A sprung rod limits how far a snow rover's track unit can pitch. This part links the rod to the track frame: the rod slides through it, and it turns in the frame.

Datum: the rod's axis, with z along the turning axis, square to the rod.
- The rod is 10 mm. It runs in two plastic bushes, pushed in from both sides on 14 mm pilots, each 5.5 mm long. Their flanges are 42 mm across and seat 12 mm apart.
- The frame has two bronze bushes of 16 mm bore, 18 mm long. Their flanges' outer faces are at z = 26.2 and 229.0 mm, and the bush behind the first face is centred at 37.2 mm.
- With the track unit pitched hard against its stop, up to 2.3 kN acts along the rod.
- End play: 0.5 mm at most. It must come out toward the rod's side.
- Ice and meltwater, -40 °C. Twelve a year.

The rod pulls beside the frame, so the shank works in bending: 2,300 N × 37.2 mm is 86 Nm at the first bush, or 213 MPa in a 16 mm shank. Stainless 303 carries that if the bar is cold drawn, and won't rust fast in the bronze.

The head is 25 mm round, with two flats 12 mm apart for the plastic bushes and a 14 mm reamed eye between them. The flats run to z = 22 mm, so the 42 mm flanges clear the full round. That leaves a 4 mm collar, whose shoulder at z = 26 mm runs against the first bronze flange.

The shank is 15.98 mm and ends at 229.2 mm, just past the far flange. A washer screwed to its end then leaves 0.4 mm of end play and can't clamp the bushes. The M10 thread for it is 24 mm deep.

It is turned from bar against the tailstock; then the flats are milled and the eye reamed.

The model, in FreeCAD:

```python
"""Swivel. Its shank turns in two bronze bushes in the track frame's strut; the rod passes its head along x."""

import math
import FreeCAD as App
import Part
from FreeCAD import Vector

TRACK_X = 630  # middle of the rover to the middle of a belt
PIN_D = 16
BUSH_FLANGE_T = 2
END_PLAY = 0.2
KEEL_T = 3
A_PLATE_W = 106
STAY_X = 517
SWIVEL_D = 25
SWIVEL_HEAD_W = 12
SWIVEL_EYE_D = 14
SWIVEL_REACH = 26
SPRING_D = 42
PITCH = {3: 0.5, 4: 0.7, 5: 0.8, 6: 1, 8: 1.25, 10: 1.5, 12: 1.75}
NX = Vector(-1, 0, 0)
NZ = Vector(0, 0, -1)
BOTH = (-1, 1)


def hole(at, along, d, depth):
    """A plain hole."""
    return Part.makeCylinder(d / 2, depth, at, along)


def blind_thread(at, along, d, depth):
    """A tapped hole, drilled three pitches deeper than its thread."""
    core, drilled = (d - PITCH[d]) / 2, depth + 3 * PITCH[d]
    tip = Part.makeCone(core, 0, core / math.tan(math.radians(59)), at + along * drilled, along)
    return hole(at, along, d, depth).multiFuse([hole(at, along, 2 * core, drilled), tip]).removeSplitter()


def block(x, y, z):
    """A box between two values on each axis."""
    return Part.makeBox(abs(x[1] - x[0]), abs(y[1] - y[0]), abs(z[1] - z[0]), Vector(min(x), min(y), min(z)))


def outline(points):
    """A closed polygon as a face; its points are (radius, height) for a revolve about z."""
    corners = [Vector(r, 0, z) for r, z in points]
    return Part.Face(Part.makePolygon(corners + corners[:1]))


STRUT_END_X = TRACK_X + A_PLATE_W + KEEL_T + 5
SWIVEL_SHANK_D, SWIVEL_CLIP_Z, SWIVEL_FLATS_Z = PIN_D - 0.02, STRUT_END_X + BUSH_FLANGE_T + END_PLAY - STAY_X, SPRING_D / 2 + 1
SWIVEL = [(0, -SWIVEL_D / 2), (SWIVEL_D / 2 - 1, -SWIVEL_D / 2), (SWIVEL_D / 2, 1 - SWIVEL_D / 2), (SWIVEL_D / 2, SWIVEL_REACH), (SWIVEL_SHANK_D / 2, SWIVEL_REACH), (SWIVEL_SHANK_D / 2, SWIVEL_CLIP_Z - 0.5),
          (SWIVEL_SHANK_D / 2 - 0.5, SWIVEL_CLIP_Z), (0, SWIVEL_CLIP_Z)]
SWIVEL_THREAD_L = 24

swivel = outline(SWIVEL).revolve(Vector(0, 0, 0), Vector(0, 0, 1), 360)
for s in BOTH:
    swivel = swivel.cut(block((s * SWIVEL_HEAD_W / 2, s * SWIVEL_D), (-SWIVEL_D, SWIVEL_D), (-SWIVEL_D, SWIVEL_FLATS_Z)))
swivel = swivel.cut(hole(Vector(SWIVEL_HEAD_W / 2, 0, 0), NX, SWIVEL_EYE_D, SWIVEL_HEAD_W))
swivel = swivel.cut(blind_thread(Vector(0, 0, SWIVEL_CLIP_Z), NZ, 10, SWIVEL_THREAD_L))

result = swivel.removeSplitter()
Part.show(result)
```
